The front axle of a self-steering model racer turns as one unit, ±40°, under a servo. Its base plate is wanted, one a year. From the pivot, x rearward and y sideways in mm, two motor brackets stand on top with outer faces at y ±61 and feet 40 long and 20 deep, centred at x 0. They have M3 holes at x ±15.5, y ±47 and 2.5 dowels at x ±15.5, y ±55. A stiffening plate on top, 56 wide, is held by M3 screws into the servo horn at (0, ±15) and through two hinge blocks at (−33, ±18.5), each 13 long and centred at x −33. The spline's screw, with a 5.6 head, is reached from below at the pivot. The fixed deck begins at (54, ±11). The wheels stand at y ±95, where a knock gives 12 N upward each, and the plate's underside runs close over ramps.

The beam ties two wheel drives to one pivot and must stay flat underneath. I mill it from 3 mm polycarbonate sheet.

Its outline is a straight band, 122 mm wide and 40 mm long, under the bracket feet. A tapered nose runs forward to x −41, just far enough to back the hinge blocks. The rear edge at x 20 stays about 14 mm from the deck's nose at full lock.

The wheel load bends it most at the edge of the stiffening plate, y ±28. There 12 N acts over 67 mm on a width of 60 mm, about 9 MPa, where polycarbonate yields near 60 MPa. The bracket feet stiffen the narrower section along their screws.

Screw holes are sunk 1.5 mm from below, so the heads stay nearly flush on ramps. The reamed 2.53 mm dowel holes set each wheel's toe, which loose screw holes would not. A 6.5 mm hole at the pivot lets the spline's screw and driver through.

The model, in FreeCAD:

```python
"""Axle beam."""

import math
import FreeCAD as App
import Part
from FreeCAD import Vector

SIDES = (-1, 1)  # left, right
M3_CLEAR = 3.4
DOWEL_D = 2.5
DOWEL_SLIP = 0.03
WHEELBASE = 177
DECK_T = 3
SINK_D, SINK_DEPTH = 6, 1.5  # the screw heads underneath are sunk
HALF_FRAME = 61  # to the outer faces of the motor brackets
CORNERS = [(x, side) for x in (0, WHEELBASE) for side in SIDES]
BRACKET_L = 40
FOOT_PITCH, FOOT_IN, FOOT_DOWEL_IN = 31, 14, 6
BEAM_NOSE_X, BEAM_NOSE_Y = -41, 27
HORN_SCREW_Y = 15
HORN_ACCESS = 6.5  # for the spline's screw
HINGE_X = -33
BLOCK_Y = 8.5
BLOCK_SCREW = 10
FEET = [(x + a * FOOT_PITCH / 2, side * (HALF_FRAME - FOOT_IN)) for x, side in CORNERS for a in SIDES]
FOOT_DOWELS = [(x, math.copysign(HALF_FRAME - FOOT_DOWEL_IN, y)) for x, y in FEET]
HORN_SCREWS = [(0, side * HORN_SCREW_Y) for side in SIDES]
BLOCK_SCREWS = [(HINGE_X, side * (BLOCK_Y + BLOCK_SCREW)) for side in SIDES]
BEAM_DOWELS = FOOT_DOWELS[:4]
BEAM_SCREWS = FEET[:4] + HORN_SCREWS + BLOCK_SCREWS


def both_sides(half):
    return [(x, -y) for x, y in half] + half[::-1]


outline = [Vector(x, y, 0) for x, y in both_sides([(BEAM_NOSE_X, BEAM_NOSE_Y), (-BRACKET_L / 2, HALF_FRAME), (BRACKET_L / 2, HALF_FRAME)])]
beam = Part.Face(Part.makePolygon(outline + outline[:1])).extrude(Vector(0, 0, DECK_T))
upright = [e for e in beam.Edges if abs(e.CenterOfMass.z - DECK_T / 2) < 0.01]
beam = beam.makeFillet(3, upright)

beam = beam.cut(Part.makeCylinder(HORN_ACCESS / 2, DECK_T))
for x, y in BEAM_DOWELS:
    beam = beam.cut(Part.makeCylinder((DOWEL_D + DOWEL_SLIP) / 2, DECK_T, Vector(x, y, 0)))
for x, y in BEAM_SCREWS:
    beam = beam.cut(Part.makeCylinder(M3_CLEAR / 2, DECK_T, Vector(x, y, 0)))
    beam = beam.cut(Part.makeCylinder(SINK_D / 2, SINK_DEPTH, Vector(x, y, 0)))

result = beam
Part.show(result)
```
